A welding robot stands on a square steel tube. Near its foot is a hand hole, behind which the welding lead ends. This part closes the hole and carries the lead's panel socket, so that the terminal can be made up outside the tube. Positions are from the tube's centreline and the floor.

- Tube: 220 mm square, 10 mm wall, 20 mm outer corner radius.
- Hand hole: 130 mm wide, 170 mm high, centred at 220 mm.
- Four M6 threads in the tube, 154 mm apart across and 150 mm apart in height, about the same centre.
- Socket: 24 mm body, two M4 screws 42 mm apart on a level line, centred 30 mm to one side and 165 mm up. It insulates itself.
- Stiffening ribs on the tube's foot reach up to 110 mm.
- A heavy plug is pushed in and pulled out by hand.
- 200 a year.

The hand hole and the flat of the tube set the outline between them. The flat is 220 − 2 × 20 = 180 mm wide, so a 176 mm plate lies fully on it and overlaps the hole by 23 mm each side. At 196 mm high it overlaps by 13 mm above and below, and its lower edge at 122 mm clears the ribs by 12 mm. Its corners have a 12 mm radius.

It is laser-cut from 6 mm S235, tapped and painted. The thickness serves the socket: M4 gets more than eight turns straight in the plate, so no loose nuts sit behind it, and the plate stays stiff when the plug is pushed.

A 25 mm hole passes the socket's body. Four 6.6 mm holes take the M6 screws. With those out, plate, socket and lead come away together.

The model, in build123d:

```python
"""Riser cover, drawn lying down: x runs across from the tube's centreline, y up from the floor."""

import math
from collections import namedtuple
from functools import cache
from build123d import *

Holes = namedtuple("Holes", "name axis points mouth end d kind")
Seat = namedtuple("Seat", "name axis at mouth floor d cored fit", defaults=(0, False))
Groove = namedtuple("Groove", "name axis at mouth floor d")
EdgeBreak = namedtuple("EdgeBreak", "name axis outline mouth floor inside", defaults=(False,))
O = (0, 0)


def ring(pcd, count, start=0.0, at=O):
    """Points on a bolt circle."""
    turns = [math.radians(start + 360 * k / count) for k in range(count)]
    return tuple((at[0] + pcd / 2 * math.cos(a), at[1] + pcd / 2 * math.sin(a)) for a in turns)


def grid(du, dv, at=O):
    """The four corners of a bolt pattern."""
    return [(at[0] + i * du / 2, at[1] + j * dv / 2) for i, j in ((1, 1), (-1, 1), (-1, -1), (1, -1))]


def box(u0, u1, v0, v1, r=0):
    return [(u1 - r, v1 - r, r), (u0 + r, v1 - r, r), (u0 + r, v0 + r, r), (u1 - r, v0 + r, r)]


def square(du, dv, r=0, at=O):
    return box(at[0] - du / 2, at[0] + du / 2, at[1] - dv / 2, at[1] + dv / 2, r)


def disc(d, at=O):
    return [(*at, d / 2)]


PITCH = {3: 0.5, 4: 0.7, 5: 0.8, 6: 1, 8: 1.25, 10: 1.5, 12: 1.75, 16: 2, 20: 2.5}
TAP_DRILL = {3: 2.5, 4: 3.3, 5: 4.2, 6: 5, 8: 6.8, 10: 8.5, 12: 10.2, 16: 14, 20: 17.5}
CLEAR = {3: 3.4, 4: 4.5, 5: 5.5, 6: 6.6, 8: 9, 10: 11, 12: 13.5, 16: 18}
LEAD_IN = 0.5
EDGE_BREAK = 0.4  # for milled chamfers, of which this plate has none: its edges are brushed or filed by hand before it is painted, and drawn square
HAND_HOLE_AT, RISER_COVER_T, WELD_INLET, WELD_INLET_PITCH = (0, 220), 6, (-30, 165), 42
RISER_COVER = square(176, 196, 12, HAND_HOLE_AT)
RISER_COVER_SCREWS = grid(154, 150, HAND_HOLE_AT)
WAY = {"X": Vector(1, 0, 0), "Y": Vector(0, 1, 0), "Z": Vector(0, 0, 1)}
CUT = Mode.SUBTRACT
HANGING = (Align.CENTER, Align.CENTER, Align.MAX)


def level(axis, h):
    """The sketch plane across an axis at the coordinate h."""
    return {"X": Plane.YZ.offset(h), "Y": Plane.XZ.offset(-h), "Z": Plane.XY.offset(h)}[axis]


def spot(axis, at, h):
    return Vector({"X": (h, *at), "Y": (at[0], h, at[1]), "Z": (*at, h)}[axis])


def toward(axis, at, h, sign=1):
    """A place whose z runs along the axis, or against it."""
    return Location(Plane(spot(axis, at, h), x_dir=WAY["Y" if axis == "X" else "X"], z_dir=WAY[axis] * sign))


def strands(outline):
    """The straight runs of an outline, each from one circle to the next."""
    runs = []
    for (u0, v0, r0), (u1, v1, r1) in zip(outline, [*outline[1:], outline[0]]):
        heading = math.atan2(v1 - v0, u1 - u0) - math.asin((r1 - r0) / math.hypot(u1 - u0, v1 - v0))
        out = Vector(math.sin(heading), -math.cos(heading))
        runs.append((Vector(u0, v0) + out * r0, Vector(u1, v1) + out * r1))
    return runs


def sketch(plane, outline):
    with BuildSketch(plane) as drawn:
        if len(outline) == 1:
            with Locations(outline[0][:2]):
                Circle(outline[0][2])
        else:
            runs = strands(outline)
            with BuildLine():
                for (start, end), (onward, _) in zip(runs, [*runs[1:], runs[0]]):
                    Line(start, end)
                    if (onward - end).length > 1e-6:
                        TangentArc(end, onward, tangent=end - start)
            make_face()
    return drawn.sketch


def slab(outline, h0, h1, axis="Z", mode=Mode.ADD, draft=0):
    """Extrudes an outline from h0 to h1; with draft it narrows on the way."""
    face, way = sketch(level(axis, h0), outline).face(), WAY[axis] * math.copysign(1, h1 - h0)
    return extrude(face if face.normal_at().dot(way) > 0 else -face, abs(h1 - h0), taper=draft, mode=mode)


def rod(d, h0, h1, axis="Z", at=O, mode=Mode.ADD, draft=0):
    return slab(disc(d, at), h0, h1, axis, mode, draft)


def turned(profile, axis="Z", at=O, mode=Mode.ADD):
    """Revolves a closed profile about an axis."""
    across = WAY["Y" if axis == "X" else "X"]
    with BuildSketch(Plane(spot(axis, at, 0), x_dir=across, z_dir=across.cross(WAY[axis]))) as half:
        Polygon(*[(d / 2, h) for d, h in profile], align=None)
    return revolve(half.sketch, Axis(spot(axis, at, 0), WAY[axis]), mode=mode)


def bores(points, d, mouth, end, axis="Z", mode=CUT):
    with Locations(*[toward(axis, p, mouth, math.copysign(1, mouth - end)) for p in points]):
        Cylinder(d / 2, abs(mouth - end), align=HANGING, mode=mode)


def pilot(holes):
    """Diameter and depth of the drilled hole under a thread or a reamed fit."""
    depth = abs(holes.mouth - holes.end)
    return (TAP_DRILL[holes.d], depth + 2 * PITCH[holes.d]) if "tapped" in holes.kind else (round(holes.d) - (0.2 if holes.d <= 13 else 0.5), depth + 1)


def machine(cuts):
    """Takes faces, seats, pockets and holes out of the piece in hand."""
    for cut in cuts:
        if isinstance(cut, Holes):
            bores(cut.points, cut.d, cut.mouth, cut.end, cut.axis)
            if cut.kind == "tapped":
                d, depth = pilot(cut)
                bores(cut.points, d, cut.mouth, cut.mouth + math.copysign(depth, cut.end - cut.mouth), cut.axis)
        elif isinstance(cut, Seat):
            lead = [(cut.d + 2 * LEAD_IN, cut.mouth), (cut.d, cut.mouth + math.copysign(LEAD_IN, cut.floor - cut.mouth))] if cut.fit else [(cut.d, cut.mouth)]
            turned([(0, cut.mouth), *lead, (cut.d, cut.floor), (0, cut.floor)], cut.axis, cut.at, CUT)
        elif isinstance(cut, Groove):
            rod(cut.d, cut.mouth, cut.floor, cut.axis, cut.at, CUT)
        elif isinstance(cut, EdgeBreak):
            rim = sketch(level(cut.axis, cut.mouth), cut.outline).wire()
            chamfer([edge for edge in edges() if rim.distance_to(edge @ 0.5) < 1e-3], EDGE_BREAK)
        else:
            slab(cut.outline, cut.mouth, cut.floor, cut.axis, CUT)


def plate(outline, t, *holes, windows=(), cuts=()):
    """A flat piece on z = 0; each set of holes is (points, diameter)."""
    with BuildPart() as piece:
        slab(outline, 0, t)
        for points, d in holes:
            bores(points, d, t, 0)
        for window in windows:
            slab(window, 0, t, mode=CUT)
        machine(cuts)
    return piece.part


RISER_COVER_HOLES = [Holes("inlet threads", "Z", ring(WELD_INLET_PITCH, 2, 0, WELD_INLET), RISER_COVER_T, 0, 4, "tapped through")]


@cache
def make_riser_cover():
    return plate(RISER_COVER, RISER_COVER_T, (RISER_COVER_SCREWS, CLEAR[6]), ([WELD_INLET], 25), cuts=RISER_COVER_HOLES)


result = make_riser_cover()
```
